A steering pinion, 28 mm wide, slides up to a shoulder on a 20 mm keyed shaft that points down, and something must keep both pinion and key from dropping off. The shaft's end lies 0.5 mm inside the pinion's lower face and has an M6 thread; the keyway reaches 12.8 mm from the axis, the tooth roots begin at 23 mm, and the large gear's edge passes 24 mm away. The teeth are straight and give no thrust, so the piece holds only the weights and the screw's pull, in a greasy, dry indoor place, and 300 are needed yearly.

This is a disc that covers the keyway without reaching the teeth. A 30 mm diameter does that: its edge is at 15 mm, 2.2 beyond the keyway and 8 short of the tooth roots.

Because the shaft ends 0.5 inside the pinion, the disc bears on the pinion and clamps it against the shaft's shoulder. A thin washer would dish into the 20 mm bore under the screw, so I make it 3 mm thick in S355. The hole is 6.6, for M6.

It is laser-cut from sheet, tumbled to take off the burr so that it lies flat, and zinc-plated all over.

The part in build123d (millimetres):

```python
"""End washer."""

from build123d import *

CLEAR = {3: 3.4, 4: 4.5, 5: 5.5, 6: 6.6, 8: 9, 10: 11, 12: 13.5, 16: 17.5}  # ISO 273 medium


def pierce(diameter, points):
    """Round holes in the open sketch."""
    with Locations(*points):
        Circle(diameter / 2, mode=Mode.SUBTRACT)


def slab(shape, thickness, *drilled):
    """A flat piece from its outline and (diameter, points) for each size of hole."""
    with BuildPart() as piece:
        with BuildSketch():
            add(shape)
            for diameter, points in drilled:
                pierce(diameter, points)
        extrude(amount=thickness)
    return piece.part


END_WASHER_T = 3

with BuildSketch() as disc:
    Circle(15)

result = slab(disc.sketch, END_WASHER_T, (CLEAR[6], [(0, 0)]))
```
